Two toothed flanges of a robot arm are pulled together by a two-piece clamp, of which this is the piece that takes the screw heads. From the plane where the flanges meet, each has a ridge 90 mm across and 2.6 mm wide at its rim; behind it a flank at 30° to that plane falls to a groove 84 mm across. Shoulders stand 6 mm to each side of the plane, and a rubber sleeve covers everything at 113.6 mm diameter. The other piece has M5 threads 50.5 mm to each side of the axis, for M5 × 20 cap screws tightened to 4 N m. A brake stop can bend the connection with 268 N m. With five connections to an arm, that makes 20,000 a year.

The clamp must turn screw pull into axial squeeze. Each M5 gives 4 / (0.2 × 0.005) = 4 kN, so the ring presses inward with 2π × 4 = 25 kN. On the 30° flanks, at a friction of 0.15, that becomes 12.6 / tan 38.5° = 15.8 kN. Bending needs 2 × 268 / 0.0435 = 12.3 kN at the worst edge, so the faces stay shut.

The piece is turned as a ring in 7075-T6, whose strength suits the thin lips of the V, then split. It's 11 mm wide between shoulders 12 mm apart. The V's root clears the ridges by 0.6 mm, so only the flanks bear. Cutting 1.5 mm back from the middle leaves room to tighten.

The screw heads sit in pockets 9 mm wide, open to the outside, on seats 8 mm from the middle. They stay under the sleeve.

The part in CadQuery (millimetres):

```python
"""Clamp half."""

import math
import cadquery as cq


class Large:
    """Sizes of a joint module. Its origin is where joint and port axes cross; the lid is at +z, the port at +x."""

    R = 58  # barrel
    BAND_T = 1.2  # flat ring


LARGE = Large()
FLANK = 30  # of the teeth and of the clamp's V
RIDGE_IN = 13
NECK_IN = 16
CLAMP_SCREW_IN = 7.5
RIDGE_T, CLAMP_W, CLAMP_SPLIT, CLAMP_SEAT, CLAMP_SINK = 2.6, 11, 3, 8, 9
THREAD = {5: (0.8, 4.2, 5.5)}


def tan(degrees):
    return math.tan(math.radians(degrees))


def section(profile):
    """The section of a turned piece, from its outside and its inside, each listed with z rising."""
    outside, inside = profile
    return cq.Workplane("XZ").polyline(outside + inside[::-1]).close()


def clamp_profile(r):
    """The V-clamp: it bears on the two ridges' flanks only"""
    lip, root, skin, half = r - NECK_IN + 0.5, r - RIDGE_IN + 0.6, r - LARGE.BAND_T, CLAMP_W / 2
    vee = [(at, RIDGE_T + (r - RIDGE_IN - at) * tan(FLANK)) for at in (root, lip)] + [(lip, half)]
    return [(skin - 0.3, -half), (skin, 0.3 - half), (skin, half - 0.3), (skin - 0.3, half)], [(at, -z) for at, z in vee[::-1]] + vee


def clamp_screws(r):
    return [(side * (r - CLAMP_SCREW_IN), 0) for side in (1, -1)]


r = LARGE.R

half = section(clamp_profile(r)).revolve(360, (0, 0, 0), (0, 1, 0))
half = half.cut(cq.Workplane("XZ", origin=(0, CLAMP_SPLIT / 2, 0)).rect(3 * r, 3 * r).extrude(2 * r))

seat = cq.Workplane("XZ", origin=(0, CLAMP_SEAT, 0))
holes = seat.pushPoints(clamp_screws(r)).circle(THREAD[5][2] / 2).extrude(CLAMP_SEAT)
sinks = seat.pushPoints([(r, 0), (-r, 0)]).slot2D(2 * CLAMP_SCREW_IN + CLAMP_SINK, CLAMP_SINK).extrude(-r)

result = half.cut(holes).cut(sinks)
```
